When the drone lifts, its arms push the two sides of an open cast frame toward each other. Please design the strut that keeps them apart, one for each of 50,000 aircraft a year.

It rests on two posts, 13 mm across, with level tops and their centres 246 mm apart. Post tops are the datum. A shoulder screw at each end locates it: shoulder 5.98 mm across and 10 mm long, head 10 mm across and 4.5 mm high, thread M5. At least 3 mm of shoulder must enter the post. A cover lies 11.5 mm above the post tops, and the heads must stay clear of it.

The push reaches 2300 N. Play at the screws would let the frame move, yet the posts' spacing scatters by 0.2 mm from casting to casting. The space is covered, but damp.

A straight push over 246 mm makes this a buckling problem, and the cover limits the height. With 4.5 mm heads, a 6 mm bar leaves 1 mm of air under the cover and 4 mm of shoulder in each post.

A section of 20 × 6 mm in 6061-T6 buckles at π² × 69,000 × 360/246² = 4050 N with free ends, against 2300 N. At 4 mm thick it would fail at 1200 N. The straight push makes little stress: 27 MPa across a hole, and 64 MPa where the screw bears.

But the posts push on the shoulders 5 mm below the bar's middle. On ends free to turn, that lever would bow the bar up by 8 mm, into the cover, at 270 MPa, close to its yield of 276. So the heads must clamp it flat on the posts, which are far stiffer and take the lever. That asks 2300 × 5/6.5 = 1770 N of each screw, and seats reamed 4.5 mm deep in the posts, so that the shoulders don't touch bottom.

Flat bar comes in this section, so the part is only sawn to 260 mm and drilled. Both holes start small and are reamed to 6 mm with the bar clamped on its own frame. That takes up the 0.2 mm scatter and leaves only 0.02 mm of play round each shoulder, but the bar must then stay with that frame.

The model, in build123d:

```python
"""Cross bar, about its own middle: the post tops lie at z = -3."""

import math
from collections import namedtuple
from build123d import *

Z = Vector(0, 0, 1)
SIDES = (1, -1)  # left, right
CUT = Mode.SUBTRACT
PITCH = {3: 0.5, 4: 0.7, 5: 0.8, 6: 1.0, 8: 1.25, 10: 1.0, 33: 1.5}  # ISO 261 coarse; M10 and M33 are fine
Arm = namedtuple("Arm", "pin heading droop length hinge_roll pod_roll fold clip_at stub")
FRONT = Arm((228, -335, 502), -31.7, 0.6, 728, 26, 7.5, 114, 440, 0)
REAR = Arm((275, 313, 610), 35.6, 2.7, 680, 22, -7, 117, 464, 65)
STRUT_POSTS = {FRONT: (114, -375), REAR: (123, 304)}
STRUT_HOLE = 6
CROSS_BAR = (260, 20, 6)
Bore = namedtuple("Bore", "at along d depth thread", defaults=[0])  # thread: the tapped length


def sin(degrees):
    return math.sin(math.radians(degrees))


def tan(degrees):
    return math.tan(math.radians(degrees))


def frame(at, z, x=None):
    return Plane(at, x_dir=x, z_dir=z).location


def outline(corners, r=0):
    """A sketch through corners (x, y) or (x, y, radius)."""
    spots, runs = [Vector(*c[:2]) for c in corners], []
    for i, corner in enumerate(corners):
        here, radius = spots[i], corner[2] if len(corner) > 2 else r
        back, on = (spots[i - 1] - here).normalized(), (spots[(i + 1) % len(spots)] - here).normalized()
        half = back.get_angle(on) / 2
        reach = radius / tan(half)
        runs.append([here + back * reach, here + (back + on).normalized() * (radius / sin(half) - radius), here + on * reach] if radius else [here])
    edges = []
    for run, following in zip(runs, runs[1:] + runs[:1]):
        if len(run) > 1:
            edges.append(Edge.make_three_point_arc(*run))
        if (run[-1] - following[0]).length > 1e-6:
            edges.append(Edge.make_line(run[-1], following[0]))
    face = Face(Wire(edges))
    return face if face.normal_at().Z > 0 else -face


def turned(profile, r=0):
    """A profile of (radius, z) revolved about Z."""
    return Solid.revolve(Plane.XZ * outline(profile, r), 360, Axis.Z)


def drilled(holes):
    """What the drills and taps take away."""
    tools = []
    for hole in holes:
        r = (hole.d - PITCH[hole.d]) / 2 if 0 < hole.thread < hole.depth else hole.d / 2
        step = [(hole.d / 2, hole.thread), (r, hole.thread)] if r < hole.d / 2 else []
        tools.append(frame(hole.at, hole.along) * turned([(0, -1), (hole.d / 2, -1), *step, (r, hole.depth), (0, hole.depth + 0.6 * r)]))
    return tools


CROSS_BAR_HOLES = [Bore((side * STRUT_POSTS[REAR][0], 0, CROSS_BAR[2] / 2), -Z, STRUT_HOLE, CROSS_BAR[2] + 1) for side in SIDES]

with BuildPart() as bar:
    Box(*CROSS_BAR)
    add(drilled(CROSS_BAR_HOLES), mode=CUT)

result = bar.part
```
